Behind the wall, a beer tap's hose elbow is clamped to the end of the inlet shank. The elbow must swivel until this part is tight. Distances run from the shank's end face, away from the tap.

- Shank: G5/8 outside thread (22.91 mm, pitch 1.814 mm) with a 1.3 mm chamfer.
- Soft washer: 19 mm across, 1.6 mm thick when squeezed.
- Elbow ferrule: a 20 mm flange from 1.6 to 3.6 mm, then a 12 mm hub.
- This part must pass over the elbow's 8 mm tube and its bend of 15 mm radius.
- It may cover at most 9 mm of the shank, which is needed for the wall clamp.
- Load: 6 bar over the washer, or 170 N.
- Tightened with an open spanner in a cramped, damp space.
- 30,000 a year.

A spanner in a tight space asks for a hexagon, so the nut is bored and threaded from 25 mm brass CW617N bar and nickelled against damp.

The lip is 2.5 mm thick with a 12.5 mm hole. It clears the ferrule's hub and catches its 20 mm flange by 3.75 mm all round, and it passes over the bent tube. Inside, a plain 21.1 mm bore gives the flange room to turn and the threading tool room to stop.

The nut is 14 mm long and covers 7.9 mm of the shank. After the chamfer that is more than three full turns of thread, ample for 170 N. The thin place is the wall over the thread, about 1 mm at the flats, so the nut should not be forced. The corners are chamfered, and a 24.8 mm round skirt finishes the lip end.

The part in FreeCAD (millimetres):

```python
"""Tail nut. Here z runs from the lip's outer face toward the tap; the shank's end face is at z = 6.1 when the nut is tight."""

import FreeCAD as App
import Part
from FreeCAD import Vector
from math import cos, radians, sin

SHANK_D, SHANK_P = 22.91, 1.814  # G5/8 (ISO 228), for a wall hole of 23 to 24
RUN_OUT = 1.5  # pitches that a thread ends before a shoulder
TAIL_AF = 25
TAIL_L = 14
TAIL_SKIRT = 3
TAIL_LIP = 2.5
TAIL_HOLE = 12.5


def half(*corners):
    """Half section of a turned shape. Corners are (diameter, z)."""
    points = [Vector(0, d / 2, z) for d, z in corners]
    return Part.Face(Part.makePolygon(points + points[:1]))


def core_d(d, pitch):
    """Bore for an inside thread."""
    return round(d - pitch, 1)


def thread_end(d, pitch, floor, way):
    """Corners of the plain bore behind an inside thread, from its floor outward; the mouth lies that way along z."""
    bore, z = core_d(d, pitch), floor + way * RUN_OUT * pitch
    return [(bore, floor), (bore, z), (d, z)]


corner, skirt = TAIL_AF / cos(radians(30)), TAIL_AF - 0.2
turned = half(
    (TAIL_HOLE, 0), (skirt, 0), (skirt, TAIL_SKIRT), (corner - 0.4, TAIL_SKIRT + 1.2), (corner - 0.4, TAIL_L - 1), (skirt, TAIL_L),
    (SHANK_D, TAIL_L), *thread_end(SHANK_D, SHANK_P, TAIL_LIP, 1)[::-1], (TAIL_HOLE, TAIL_LIP),
).revolve(Vector(0, 0, 0), Vector(0, 0, 1), 360)
points = [Vector(corner / 2 * cos(radians(a)), corner / 2 * sin(radians(a)), 0) for a in range(0, 360, 60)]
hexagon = Part.Face(Part.makePolygon(points + points[:1]))
nut = hexagon.extrude(Vector(0, 0, TAIL_L)).common(turned)

result = nut
Part.show(result)
```
